Control rods move the foam surfaces of a model glider through this lever: four per aircraft, 48,000 a year. Datum is the surface's hinge line. The rod ends in a PA6 fork with a 2.4 mm slot and a 1.5 mm cross pin, which is moulded on it and ends in a 1.7 mm bead. The rod pulls with up to 12.3 N, normally 21 mm below the hinge. Owners should be able to get about a quarter more or less travel. The foam under the lever is moulded 4.9 mm thick and clamped to 4.4 mm, half on each side of the hinge's plane. On its far face lies a backing plate with four sleeves for 1.7 mm tapping screws, 4.4 mm to each side of the rod and 7.2 and 14.8 mm aft. The fixed surface ahead reaches 5.9 mm below the hinge. Swing is 25 degrees each way.

For equal travel both ways, the pin holes must lie straight below the hinge line, while the base sits behind it on the foam. The blade therefore leans forward. It has four holes at 16.5, 21, 25.5 and 30 mm: the first gives 27 percent more travel than the normal one, the others 18 and 30 percent less.

The blade's straight front edge starts 9.5 mm below the hinge, so it passes under the fixed surface as it swings. The blade is 1.6 mm thick and leaves 0.4 mm on each side in the rod's fork. The holes are 1.6 mm at their waist and flare toward both faces, so a pin that stands slightly askew does not bind. The bead on the pin's end is 0.1 mm wider than the waist and snaps through it.

The base is 14 x 13 mm and 1.4 mm thick, with four screw holes. The rod's moment puts 12.3 x 18.8 / 7.6 = 30 N on one row of two screws, and 12.3 x 27.8 / 7.6 = 45 N when the rod is in the outermost hole. PA6 is tough, but the pin is PA6 too, and nylon wears faster against itself than against steel. Light models commonly use this pair; owners should check the hole for play, and change lever and fork when it grows.

The part in CadQuery (millimetres):

```python
"""Horn."""

import cadquery as cq

SIDES = (1, -1)  # the blade's two faces
LINK_PLAY = 0.1  # how much wider a pin hole's waist is than the pin
PAD_T, HORN_BASE, HORN_T, HORN_L = 4.4, (14, 4.5, 17.5, 1.4), 1.6, 31  # foam under a horn, as clamped; base: width, from, to, thickness
HORN_HOLES, HORN_SCREWS = (16.5, 21, 25.5, 30), [(x, y) for x in (-4.4, 4.4) for y in (7.2, 14.8)]
HORN_FRONT = (-2.2, 9.5)  # the blade's straight front edge, and how far from the hinge it starts
CLEVIS_PIN = 1.5


wide, start, end, thick = HORN_BASE
seat, tip = -PAD_T / 2, -PAD_T / 2 - HORN_L

base = (
    cq.Workplane("YZ")
    .center((start + end) / 2, seat - thick / 2)
    .rect(end - start, thick)
    .extrude(wide / 2, both=True, taper=0.6)
)

outline = [
    (start, seat - thick / 2),
    (start, seat - thick - 0.5),
    (HORN_FRONT[0], -HORN_FRONT[1]),
    (HORN_FRONT[0], tip),
    (2.6, tip),
    (end - 3, seat - thick / 2),
]
profile = cq.Sketch().polygon(outline + outline[:1]).vertices("<Y").fillet(1.8)
blade = cq.Workplane("YZ").placeSketch(profile).extrude(HORN_T / 2, both=True)

horn = base.union(blade)

waist = (CLEVIS_PIN + LINK_PLAY) / 2  # the holes flare to both faces, so that a pin can lean in them
for z in HORN_HOLES:
    for s in SIDES:
        horn = horn.cut(
            cq.Workplane(obj=cq.Solid.makeCone(waist, waist + 0.1, HORN_T / 2, cq.Vector(0, 0, -z), cq.Vector(s, 0, 0)))
        )

screws = (
    cq.Workplane("XY", origin=(0, 0, seat))
    .pushPoints(HORN_SCREWS)
    .circle(0.9)
    .extrude(thick + 0.1, both=True)
)

result = horn.cut(screws)
```
